- Closes the body of a small snap switch for good and keeps its loose parts in.
- Datum: the body's middle, z toward this part.
- Case: 27.8×15.9 mm, seam at z 2.15, back at z −5.15. Holes of 1.6 mm at (−12.2, 5.8), (6.9, 5.7), (−5, −5.6) and (10.8, −5.8), each with a 2.2 mm counterbore 1.1 mm deep in the back.
- Outer face at z 5.15, where the holder's arm bears. Its 2.9 mm pegs enter up to 1.8 mm at ±(11.1, 5.15).
- Terminals: 0.5 mm strip, edges at z 3.2, in slots that carry on from the case.
- Forks and contacts: up to z 3.0, within x −11.2 to 8.4 and y −2.6 to 3.5.
- Actuator foot: up to z 3.8, x −9.1 ±1.4, y 0.3 to 5.6 over its stroke.
- UL 94 V-0, indoors, 1,000,000 a year, no loose fasteners.

With no loose fasteners allowed, the cover brings its own: four moulded pins that pass through the case and are heat-staked behind. PBT-GF30 V0 meets the fire rule, and the part pulls straight from a mould parted at the seam.

The pins are 1.4 mm at the root, with 0.5 degrees of draft and 0.2 mm of room in their holes, so that all four go in together. They are 6.2 mm long to the counterbore's floor. The staked heads, 2 mm across and 0.9 mm high, end 0.2 mm below the case's back.

Inside, the recess stops at z 3.2, right on the terminals' edges. That closes them in and leaves 0.2 mm over the forks. A groove goes on to z 3.9 for the actuator's foot, with 1.1 mm of wall left above it.

The outer face is sunk 0.15 mm except for a pad at each mounting hole, so the holder bears there.

CAD program (CadQuery, mm):

```python
"""Switch cover. As moulded, the pins are longer by the stuff of their heads."""

from math import cos, radians, sqrt, tan
import cadquery as cq

DRAFT = 0.5
SLOPE = tan(radians(DRAFT))
BODY_L, BODY_H, BODY_T = 27.8, 15.9, 10.3
HOLE_D, HOLE_L, HOLE_X, HOLE_Y = 3.1, 3.4, 11.1, 5.15  # the far hole is oblong
ACTUATOR_X = HOLE_X - 20.2
HOLES = [(HOLE_X, HOLE_Y), (-HOLE_X, -HOLE_Y)]
SEAM, CORNER_R, HOLE_CORNER_R = 2.15, 1.6, 2.8
PAD, PAD_H = 7.6, 0.15
CASE_WALL, BOSS_R, PIN_BOSS, SLOT_W = 1.3, 2.6, 1.6, 0.7
ROOF_Y, END_BLOCK, SUPPORT_X, JAW = 5.6, 8.7, -5, 1.1  # edges of the chamber
PINS = [(-12.2, 5.8), (6.9, 5.7), (SUPPORT_X, -5.6), (10.8, -5.8)]
PIN_D = 1.4
HEAD_D, HEAD_H, HEAD_SEAT = 2, 0.9, 1.1 - BODY_T / 2  # their heat-staked heads, sunk in the case's back
STRIP_T, STRIP_W, BEND_R = 0.5, 6.4, 0.5
NC_Y, NO_Y, TAB_END = 0.7, -3.8, 24.2
CRANK, CRANK_X, TERMINAL_START = 2, 11.5, 4.8
COM_X, COM_Y = 2, -11.1
RUN_Y, RUN_START = -2.75, -1  # inside the case
CHAMBER_Z = STRIP_W / 2  # case and cover close on the terminals' edges
FIXED_H = 1
MOVING_H = 0.7
FORK_PLAY = 0.3
LEAF_T = 0.15
LEAF_Y = NC_Y + CRANK - STRIP_T / 2 - FIXED_H - MOVING_H - LEAF_T / 2
LEVER_T = 0.3
LEVER_L = 7.6
LEVER_RISE = 27
LEVER_X, LEVER_Y = -3.6, LEAF_Y - 1.1  # the lever's pivot
STEM_W = 2.8
FOOT_T = 7.6
GUIDE_PLAY = 0.1
ACTUATOR_RANGE = 2.4
GROOVE_Z = FOOT_T / 2 + GUIDE_PLAY
NOSE_OFF, NOSE_ARM = (STEM_W + LEVER_T) / 2, LEVER_X - ACTUATOR_X
NOSE_Y = LEVER_Y + NOSE_ARM * tan(radians(LEVER_RISE)) + NOSE_OFF / cos(radians(LEVER_RISE))


def seam_plane():
    return cq.Workplane("XY", origin=(0, 0, SEAM))


def body_outline():
    return (
        cq.Sketch()
        .rect(BODY_L, BODY_H)
        .vertices(">X and >Y or <X and <Y")
        .fillet(HOLE_CORNER_R)
        .reset()
        .vertices(">X and <Y or <X and >Y")
        .fillet(CORNER_R)
        .reset()
    )


def chamber():
    """The room for the mechanism, alike in case and cover."""
    y, shelf = BODY_H / 2 - CASE_WALL, BOSS_R - HOLE_Y
    guide, under_run = STEM_W / 2 + GUIDE_PLAY, RUN_Y - STRIP_T / 2
    top_pin_x, top_pin_y = PINS[1]
    left, sweep_r = ACTUATOR_X - guide, LEVER_L + FORK_PLAY
    return (
        seam_plane()
        .polyline([
            (BOSS_R - HOLE_X, shelf), (BOSS_R - HOLE_X, -y),
            # the block that the anchor lies on, and the one that holds the common terminal's bend
            (SUPPORT_X - PIN_BOSS, -y), (SUPPORT_X - PIN_BOSS, under_run),
            (SUPPORT_X + PIN_BOSS, under_run), (SUPPORT_X + PIN_BOSS, -y),
            (COM_X - 1.8, -y), (COM_X - 1.8, RUN_Y + JAW), (COM_X + 1.5, RUN_Y + JAW), (COM_X + 1.5, -y),
            # the end block, just beyond the leaf's tip
            (END_BLOCK, -y), (END_BLOCK, top_pin_y - PIN_BOSS),
            (top_pin_x - PIN_BOSS, top_pin_y - PIN_BOSS), (top_pin_x - PIN_BOSS, y),
            # the roof over the actuator's foot
            (ACTUATOR_X + guide + CASE_WALL, y), (ACTUATOR_X + guide + CASE_WALL, ROOF_Y), (left, ROOF_Y),
            (left, LEVER_Y + sqrt(sweep_r**2 - (left - LEVER_X) ** 2)),
        ])
        # the wall follows the lever's tail; the case's wall also keeps the lever in its notch until the snap spring is hooked in
        .threePointArc(
            (LEVER_X - sweep_r, LEVER_Y),
            (LEVER_X - sqrt(sweep_r**2 - (shelf - LEVER_Y) ** 2), shelf),
        )
        .close()
        .extrude(CHAMBER_Z - SEAM)
        .edges("|Z")
        .edges("<Y or >Y")
        .fillet(0.6)
    )


def terminal_slot():
    """A cranked slot, with both edges bent about the same centres."""
    half, bend = SLOT_W / 2, BEND_R + STRIP_T / 2
    start = CRANK_X - CRANK
    reach = bend * tan(radians(22.5))
    diag, side = reach * cos(radians(45)), half * cos(radians(45))
    return (
        seam_plane()
        .moveTo(TERMINAL_START, CRANK + half)
        .lineTo(start - reach, CRANK + half)
        .tangentArcPoint((start + diag + side, CRANK - diag + side), relative=False)
        .lineTo(CRANK_X - diag + side, diag + side)
        .tangentArcPoint((CRANK_X + reach, half), relative=False)
        .lineTo(TAB_END, half)
        .lineTo(TAB_END, -half)
        .lineTo(CRANK_X + reach, -half)
        .tangentArcPoint((CRANK_X - diag - side, diag - side), relative=False)
        .lineTo(start + diag - side, CRANK - diag - side)
        .tangentArcPoint((start - reach, CRANK - half), relative=False)
        .lineTo(TERMINAL_START, CRANK - half)
        .close()
        .extrude(CHAMBER_Z - SEAM)
    )


def common_slot():
    """Leads the common terminal out through the wall."""
    half, bend = SLOT_W / 2, BEND_R + STRIP_T / 2
    return (
        seam_plane()
        .moveTo(RUN_START, RUN_Y + half)
        .lineTo(COM_X - bend, RUN_Y + half)
        .tangentArcPoint((COM_X + half, RUN_Y - bend), relative=False)
        .lineTo(COM_X + half, COM_Y)
        .lineTo(COM_X - half, COM_Y)
        .lineTo(COM_X - half, RUN_Y - bend)
        .tangentArcPoint((COM_X - bend, RUN_Y - half), relative=False)
        .lineTo(RUN_START, RUN_Y - half)
        .close()
        .extrude(CHAMBER_Z - SEAM)
    )


def foot_groove():
    """Guides the actuator's foot, and stops it at each end."""
    length = ROOF_Y - NOSE_Y + STEM_W / 2 + ACTUATOR_RANGE
    return (
        seam_plane()
        .center(ACTUATOR_X, ROOF_Y - length / 2)
        .rect(STEM_W + 2 * GUIDE_PLAY, length)
        .extrude(GROOVE_Z - SEAM)
    )


def mounting_holes():
    round_hole = seam_plane().pushPoints(HOLES[:1]).circle(HOLE_D / 2).extrude(BODY_T)
    oblong_hole = seam_plane().pushPoints(HOLES[1:]).slot2D(HOLE_L, HOLE_D).extrude(BODY_T)
    return round_hole.union(oblong_hole)


staked = True

pin_l, tip_d = SEAM - HEAD_SEAT, PIN_D - 2 * SLOPE * (SEAM - HEAD_SEAT)
if not staked:
    pin_l += HEAD_H * (HEAD_D / tip_d) ** 2

cover = (
    seam_plane()
    .placeSketch(body_outline())
    .extrude(BODY_T / 2 - SEAM, taper=DRAFT)
    .faces(">Z")
    .edges()
    .fillet(0.3)
)

# the face is sunk between a pad at each mounting hole
sunk_face = (
    cq.Sketch()
    .rect(BODY_L, BODY_H)
    .push([(BODY_L / 2, BODY_H / 2), (-BODY_L / 2, -BODY_H / 2)])
    .rect(2 * PAD, 2 * PAD, mode="s")
    .reset()
)
cover = cover.cut(
    cq.Workplane("XY", origin=(0, 0, BODY_T / 2 - PAD_H)).placeSketch(sunk_face).extrude(PAD_H)
)

cover = (
    cover.cut(chamber())
    .cut(terminal_slot().translate((0, NC_Y, 0)))
    .cut(terminal_slot().translate((0, NO_Y, 0)))
    .cut(common_slot())
    .cut(foot_groove())
    .cut(mounting_holes())
)

pin = (
    cq.Workplane("XZ")
    .polyline([
        (0, SEAM),
        (PIN_D / 2, SEAM),
        (PIN_D / 2 - SLOPE * pin_l, SEAM - pin_l),
        (0, SEAM - pin_l),
    ])
    .close()
    .revolve(360, (0, 0, 0), (0, 1, 0))
)
if staked:
    pin = pin.union(
        cq.Workplane("XY", origin=(0, 0, HEAD_SEAT - HEAD_H)).circle(HEAD_D / 2).extrude(HEAD_H)
    )
for x, y in PINS:
    cover = cover.union(pin.translate((x, y, 0)))

result = cover
```
